The rudder of a drone turns by ±25° on a removable pin that passes through three fixed eyes, 80, 190 and 315 mm above the boom's axis, and through the rudder's own knuckles beside them, all bored 2.05 mm. Along the hinge line, a boom tube below and a tailplane fitting above leave 320.5 mm between them and keep the pin in; with the tailplane off, it must draw out upward by hand. If the servo stalls, the lowest eye loads the pin with about 190 N; it works outdoors in salt air, and 80 a year are needed.

The pin has to be straight, smooth and slow to rust, and cheap enough to replace. Straight, spring-hard 2 mm wire of 304 stainless steel, cut to length, is all of that. In the 2.05 mm bores it leaves 0.05 mm to turn and slide.

At the lowest eye the wire is in double shear: 190 / (2 × 3.14 mm²) = 30 MPa, far below what the steel takes. Bending asks much more. The eye is 3 mm thick, with a 0.3 mm gap and an 8.2 mm long knuckle on each side. With the load spread evenly along them, the moment is 95 N × (4.1 + 0.3 + 0.75) mm = 489 N mm, and 489 / 0.785 mm³ = 620 MPa. Soft 304 yields at about 210 MPa, and a bent pin would not draw out. Spring-hard wire yields above 1000 MPa, so the order must ask for it.

Its length is 320.1 mm. That gives 0.2 mm of play at each end, so neither the tube nor the tailplane fitting ever squeezes it, yet it cannot leave an eye. Both ends carry a 0.4 mm chamfer. Without it, the wire would catch on the edge of every knuckle on its way down. It needs no head or clip, because its neighbours hold it.

CAD program (build123d, mm):

```python
"""Rudder hinge wire. z runs up along it from its lower end, which lies 20.2 mm above the boom's axis."""

import math
from dataclasses import dataclass
from functools import partial
from build123d import *

UP, DOWN = 1, -1
LEFT, RIGHT = -1, 1
ROOT_LE = 1091
ROOT_CHORD = 341
WING_THICK, WING_CAMBER = 0.16, 0.04  # NACA 4416
LEAD_IN = 0.4
SKIN = 1.5
JOINT_GAP = 0.1
WING_SKIN_END = 1102
BOOM_Y = 405
BOOM_TUBE_D = 40
FIN_HEIGHT = 340
TAIL_LE = 2198
TAIL_CHORD = 208
TAIL_THICK = 0.14
TAIL_HALF = 367
HINGE_WIRE = 2
WIRE_PLAY, WIRE_STOP_SEAT, WIRE_STOP = 0.2, 6, 9.5  # at each end of a hinge wire; a screw in each tail corner stops the elevator's
COVE, WEB_AHEAD = 6, 18  # the skins end, and the rear web stands, this far ahead of the hinge
X, Y, Z = Vector(1, 0, 0), Vector(0, 1, 0), Vector(0, 0, 1)


def spread(start, end, steps):
    return [start + (end - start) * k / steps for k in range(steps + 1)]


def aerofoil(along, chord, side, thick, camber, edge):
    """Height of a NACA four-digit section over its chord line; the trailing edge is 2 x edge thick."""
    f = max(along / chord, 0)
    half = 5 * thick * (0.2969 * math.sqrt(f) - 0.126 * f - 0.3516 * f ** 2 + 0.2843 * f ** 3 - 0.1036 * f ** 4)
    mean = camber * (1 - ((f - 0.4) / (0.4 if f < 0.4 else 0.6)) ** 2)
    return chord * (mean + side * half) + side * edge * f


def inside(line, station, spots, side, depth, thick=0.0):
    """Points of a section that lie depth under the skin; a plate of that thickness clears it on both faces."""
    points = []
    for s in spots:
        here, before, after = (complex(*line(station, v)) for v in (s, max(s - 1e-3, spots[0]), min(s + 1e-3, spots[-1])))
        out = 1j * side * (after - before) / abs(after - before)
        lean = ((complex(*line(station + 0.5, s)) - complex(*line(station - 0.5, s))) / out).real
        point = here - out * (depth * math.hypot(1, lean) + thick / 2 * abs(lean))
        points.append((point.real, point.imag))
    return points


def outline(plane, *runs):
    """A face bounded by runs of points: a spline through each run, and a straight line on to the next."""
    runs = [[plane.from_local_coords(point) for point in run] for run in runs]
    edges = []
    for run, following in zip(runs, runs[1:] + runs[:1]):
        if len(run) > 1:
            edges.append(Edge.make_spline(run, parameters=list(range(len(run)))))
        if (run[-1] - following[0]).length > 1e-4:
            edges.append(Edge.make_line(run[-1], following[0]))
    return Face(Wire(edges))


def polygon(points, radius=0.0, plane=Plane.XY):
    face = outline(plane, *([point] for point in points))
    return face.fillet_2d(radius, face.vertices()) if radius else face


def across_y(y):
    return Plane.XZ.offset(-y)


def facing(point, way, x_dir=None):
    return Plane(point, x_dir=x_dir, z_dir=way).location


@dataclass(frozen=True)
class Datum:
    """Three directions at a point; left-handed where a mechanism is the mirror image of another."""
    origin: Vector
    x: Vector
    y: Vector
    z: Vector

    def way(self, x, y, z):
        return self.x * x + self.y * y + self.z * z

    def at(self, x, y, z):
        return self.origin + self.way(x, y, z)

    def place(self, location=Location()):
        """Where a piece lies that is symmetric about its own XZ plane."""
        plane = Plane(location)
        return facing(self.at(*plane.origin), self.way(*plane.z_dir), self.way(*plane.x_dir))

    def carry(self, other):
        return Datum(self.at(*other.origin), self.way(*other.x), self.way(*other.y), self.way(*other.z))

    def pitched(self, degrees):
        c, s = math.cos(math.radians(degrees)), math.sin(math.radians(degrees))
        return Datum(self.origin, self.way(c, 0, -s), self.y, self.way(s, 0, c))

    def plan(self, x0, x1, y0, y1, radius=0.0, grow=0.0):
        corners = [self.at(x, y, 0) for x, y in ((x0 - grow, y0 - grow), (x1 + grow, y0 - grow), (x1 + grow, y1 + grow), (x0 - grow, y1 + grow))]
        return polygon([(p.X, p.Y) for p in corners], radius)


@dataclass(frozen=True)
class Panel:
    """A straight-tapered flying surface: x aft, y along its span, z through it. Lines are (x at y = 0, sweep)."""
    lead: tuple
    trail: tuple
    hinge: tuple
    thick: float
    camber: float
    span: tuple
    tongues: tuple
    blunt: float = SKIN + 0.1  # half the thickness of the trailing edge

    def edge(self, y):
        return self.lead[0] + self.lead[1] * y

    def chord(self, y):
        return self.trail[0] + self.trail[1] * y - self.edge(y)

    def hinge_x(self, y):
        return self.hinge[0] + self.hinge[1] * y

    def height(self, x, y, side):
        return aerofoil(x - self.edge(y), self.chord(y), side, self.thick, self.camber, self.blunt)

    def line(self, side, y, s):
        x = self.edge(y) + self.chord(y) * s * s
        return x, self.height(x, y, side)

    def spots(self, y, x0=None, x1=None):
        return spread(*(end if x is None else math.sqrt((x - self.edge(y)) / self.chord(y)) for end, x in ((0, x0), (1, x1))), 18)

    def section(self, y, depth=0.0):
        upper, lower = (inside(partial(self.line, side), y, self.spots(y), side, depth) for side in (UP, DOWN))
        return outline(across_y(y), upper[::-1] + lower[1:])

    def core(self, depth):
        return Solid.make_loft([self.section(y, depth).outer_wire() for y in self.span], ruled=True)

    def hinge_point(self, y):
        x = self.hinge_x(y)
        heights = [sum(self.height(self.hinge_x(end), end, side) for side in (UP, DOWN)) / 2 for end in self.span]
        return Vector(x, y, heights[0] + (heights[1] - heights[0]) * (y - self.span[0]) / (self.span[1] - self.span[0]))

    def hinge_datum(self, y):
        along = (self.hinge_point(y + 1) - self.hinge_point(y)).normalized()
        aft = along.cross(Vector(0, 0, 1)).normalized()
        return Datum(self.hinge_point(y), aft, along, aft.cross(along))

    def web_line(self):
        return self.hinge[0] - WEB_AHEAD, self.hinge[1]

    def cove(self, y0, y1):
        """What the skins leave free for the control surfaces."""
        return self.hinge_datum(0).plan(-COVE, 200, y0, y1, 3.2)


WING = Panel((ROOT_LE, 0.146), (ROOT_LE + ROOT_CHORD, -0.014), (1357, 0.021), WING_THICK, WING_CAMBER, (0, WING_SKIN_END), (20, 180, 336, 536, 736, 918, 1072))
FIN = Panel((2134, 0.188), (TAIL_LE + TAIL_CHORD, 0), (2326, 0.054), 0.13, 0, (10, FIN_HEIGHT), (80, 190, 315), SKIN + 0.2)
TAIL = Panel((TAIL_LE, 0), (TAIL_LE + TAIL_CHORD, 0), (2339, 0), TAIL_THICK, 0, (JOINT_GAP - TAIL_HALF, TAIL_HALF - JOINT_GAP), (-340, -110, 110, 340))
HAND = {side: Datum(Vector(), X, Y * side, Z) for side in (LEFT, RIGHT)}
WIRE_SPANS = {  # between the faces that keep each hinge wire in; it is drawn out to change a surface
    WING: (0, WING_SKIN_END), FIN: (BOOM_TUBE_D / 2, FIN_HEIGHT), TAIL: tuple(side * (BOOM_Y + WIRE_STOP_SEAT - WIRE_STOP) for side in HAND)}
panel = FIN

start, end = (panel.hinge_point(y) for y in WIRE_SPANS[panel])
with BuildPart() as wire:
    Cylinder(HINGE_WIRE / 2, round((end - start).length - 2 * WIRE_PLAY, 1), align=(Align.CENTER, Align.CENTER, Align.MIN))
    chamfer(wire.edges().filter_by(GeomType.CIRCLE), LEAD_IN)

result = wire.part
```
